To release a massage head, the attendant presses two small buttons in its side, each of which pushes a sprung locking pin back by 2.2 mm against about 18 N. Each button slides in a pocket of 13 x 7 mm with 2 mm corners, whose length runs round the 57 mm head; measured outward from the pocket's floor, the skin lies at 8.7 mm in the middle, a 2 mm dowel crosses the pocket's 7 mm width at 4.5 mm to keep the button in, and the pin's end rests at 0.4 mm, in a 2.8 mm hole through the 1.8 mm floor. Massage oil gets in, and 400 are needed a year.

It is a small block with a peg, and 400 a year don't pay for a mould. Printed in PA12 it comes out in one piece, slides without grease, and isn't harmed by oil.

The block measures 12.6 x 6.6 mm, which leaves 0.2 mm a side in the pocket. At rest its underside stands 2.2 mm above the floor, so it bottoms exactly when the pin is back. A 2.4 mm peg, 1.8 mm long, then ends flush with the inside of the floor, and nothing bridges the joint as the head is pulled off. Under 18 N the peg carries 4 MPa.

A slot of 4.4 x 2.4 mm lets the block travel past the dowel and stops it from falling out. The 8.8 mm height brings the face 2.3 mm above the skin in the middle and 3 mm at the ends, where a thumb can find it. Pressed home, the face still ends 0.1 mm above the skin. With a block 2 mm lower it would lie 1.9 mm below the skin in a pocket only 7 mm wide, and the rim would take the thumb's push before the pin is back.

The part in FreeCAD (millimetres):

```python
"""Latch button."""

import FreeCAD as App
import Part
from FreeCAD import Vector

PRINT_FIT = 0.4


class ADAPTER:
    window = (13, 7)


class PLUNGER:  # in the stub, under each latch button: its pin locks in a hole of the adapter
    stroke = 2.5
    nose_r = 17.7


class LATCH:  # a dowel in its slot keeps each button in; face_r: pressed home, the face still ends just above the skin
    hole = 2.8
    travel = 2.2
    floor_r = 19.8
    face_r = 30.8
    dowel = 2
    dowel_r = 24.3


def make_latch_button():
    """Z points outward from the tool's axis, and the pocket's floor is at z = 19.8. With both buttons pressed home, at 18 N each, the plungers' round ends lie flush with the stub that the head sits on, and the head pulls off."""
    b, back = LATCH, LATCH.floor_r + LATCH.travel

    width, length = ADAPTER.window[1] - PRINT_FIT, ADAPTER.window[0] - PRINT_FIT
    height = b.face_r - back
    button = Part.makeBox(width, length, height, Vector(-width / 2, -length / 2, back))
    corners = [e for e in button.Edges if e.BoundBox.ZLength > height / 2]
    button = button.makeFillet(2, corners)

    pin_end = PLUNGER.nose_r + PLUNGER.stroke
    pin = Part.makeCylinder((b.hole - PRINT_FIT) / 2, back - pin_end, Vector(0, 0, pin_end))
    button = button.fuse(pin).removeSplitter()

    x, r = -ADAPTER.window[1], (b.dowel + PRINT_FIT) / 2
    low = b.dowel_r + 0.1
    high = 2 * (b.dowel_r + b.travel / 2) - low
    slot = Part.Wire([
        Part.LineSegment(Vector(x, r, low), Vector(x, r, high)).toShape(),
        Part.Arc(Vector(x, r, high), Vector(x, 0, high + r), Vector(x, -r, high)).toShape(),
        Part.LineSegment(Vector(x, -r, high), Vector(x, -r, low)).toShape(),
        Part.Arc(Vector(x, -r, low), Vector(x, 0, low - r), Vector(x, r, low)).toShape(),
    ])
    return button.cut(Part.Face(slot).extrude(Vector(2 * ADAPTER.window[1], 0, 0)))


result = make_latch_button()
Part.show(result)
```
